Design the metal base of a fan controller, 100,000 a year. The datum is the middle of its board-side face: x along it, y toward the engine, z toward the board.

- Board: 70 x 54 mm, underside at z = 4, held by 2.9 mm screws at (30, 22) and (-30, -22). Hot parts at (-16, 7), (26, 7) and (-11, -18) give off about 15 W together, through soft pads of 16 x 16 x 1 mm that need a slight squeeze.
- Cover: flange 104 x 64 mm, 3.5 mm screws at (±46, ±26). Its 3 mm foam gasket must be held at 2 mm.
- Fan shroud: a wall at y = -35 with a suction slot, 65 mm along x and 10 mm along z, centred at z = -11. Two posts with 4.8 mm screws end at y = -21, at x = ±46, z = -12.

Spray and engine heat reach it.

Fins, posts and lugs in one piece at this volume mean a die casting, in A380. The base is 104 x 64 x 3 mm, to match the cover.

Twelve fins, 12 mm high and 60 mm long, run along y, so the slot draws air straight through them. They have about 0.017 m² of surface. At an assumed 30 W/m²K, 15 W warms them by about 30 K, to be tested. They taper by 2.5° a side to leave the die.

Three raised pads end at z = 3.2 and press the soft pads from 1 to 0.8 mm. Two posts carry the board at z = 4. Four more end at z = 2, so the cover's screws pull down onto metal and the gasket keeps its 2 mm.

Two 3 mm lugs on the fin side meet the shroud's posts. Their holes lie across the die's pull and are drilled, as are the deep holes for the cover's screws.

The part in FreeCAD (millimetres):

```python
"""Heat sink."""

import FreeCAD as App
import Part
from FreeCAD import Vector
from math import radians, tan

SIDES = (-1, 1)
CLEAR_SCREW = 5.5
SINK_L = 104
SINK_W = 64
SINK_T = 3
FIN_H = 12
FINS = 12
FIN_PITCH = 6.5
LUG_X, LUG_Y, LUG_Z, LUG_T = 46, -21, -12, 3
CASE_SEAL = 2
CASE_POST = 6.4
CASE_BOSS = 5.5
CASE_PILOT = 3
CASE_SCREWS = [(x * LUG_X, y * 26) for x in SIDES for y in SIDES]
BOARD_Z = 4
BOARD_SCREWS = [(30, 22), (-30, -22)]
PAD, PAD_T, PAD_AT = 16, 1, [(-16, 7), (26, 7), (-11, -18)]  # thermal pads under both pairs of transistors and the diode


def drafted(points, length, width, r, start, end, draft=1.0):
    """Rounded rectangles extruded from one height to another, narrowing on the way."""
    height = abs(end - start)
    inset = height * tan(radians(draft))
    x, y = length / 2, width / 2
    cx, cy = x - r, y - r

    # two crossing prisms, with a quarter of a cone in each corner
    along = Part.Face(Part.makePolygon([
        Vector(-cx, -y, 0),
        Vector(-cx, y, 0),
        Vector(-cx, y - inset, height),
        Vector(-cx, inset - y, height),
        Vector(-cx, -y, 0),
    ])).extrude(Vector(2 * cx, 0, 0))
    across = Part.Face(Part.makePolygon([
        Vector(-x, -cy, 0),
        Vector(x, -cy, 0),
        Vector(x - inset, -cy, height),
        Vector(inset - x, -cy, height),
        Vector(-x, -cy, 0),
    ])).extrude(Vector(0, 2 * cy, 0))
    corners = []
    for i, (px, py) in enumerate([(cx, cy), (-cx, cy), (-cx, -cy), (cx, -cy)]):
        corner = Part.makeCone(r, r - inset, height, Vector(px, py, 0), Vector(0, 0, 1), 90)
        corner.rotate(Vector(px, py, 0), Vector(0, 0, 1), 90 * i)
        corners.append(corner)

    block = along.multiFuse([across] + corners).removeSplitter()
    if end < start:
        block.rotate(Vector(0, 0, 0), Vector(1, 0, 0), 180)
    return [block.translated(Vector(px, py, start)) for px, py in points]


def posts(points, d, start, end, draft=0.5):
    """Round bosses that are d across at their end."""
    height = abs(end - start)
    return [
        Part.makeCone(
            d / 2 + height * tan(radians(draft)), d / 2, height, Vector(x, y, start), Vector(0, 0, end - start)
        )
        for x, y in points
    ]


def bores(points, d, start, end):
    return [Part.makeCylinder(d / 2, end - start, Vector(x, y, start)) for x, y in points]


drilled_holes = True

fin_at = [((i - (FINS - 1) / 2) * FIN_PITCH, 0) for i in range(FINS)]
lug_at = [(way * LUG_X, LUG_Y + LUG_T / 2) for way in SIDES]

plate = drafted([(0, 0)], SINK_L, SINK_W, 5, 0, -SINK_T, 2)[0]
added = (
    drafted(fin_at, 3, SINK_W - 4, 1, 1 - SINK_T, -SINK_T - FIN_H, 2.5)
    + drafted(PAD_AT, PAD + 1, PAD + 1, 2, 0, BOARD_Z - PAD_T + 0.2, 5)
    + drafted(lug_at, 11, LUG_T + 0.1, 1, 1 - SINK_T, LUG_Z - 6, 0.6)
)
holes = []
if drilled_holes:
    holes += [
        Part.makeCylinder(CLEAR_SCREW / 2, LUG_T + 2, Vector(way * LUG_X, LUG_Y - 1, LUG_Z), Vector(0, 1, 0))
        for way in SIDES
    ]

added += posts(BOARD_SCREWS, 6.5, -1, BOARD_Z, 3)
holes += bores(BOARD_SCREWS, 2.4, -2, BOARD_Z)

# the cover is screwed down on posts, which set the gasket's squeeze
added += posts(CASE_SCREWS, 10.6, 1 - SINK_T, -CASE_BOSS, 2)
added += posts(CASE_SCREWS, CASE_POST, -1, CASE_SEAL, 2)
if drilled_holes:
    holes += bores(CASE_SCREWS, CASE_PILOT, -CASE_BOSS, CASE_SEAL)

sink = plate.multiFuse(added).removeSplitter()
result = sink.cut(holes).removeSplitter()
Part.show(result)
```
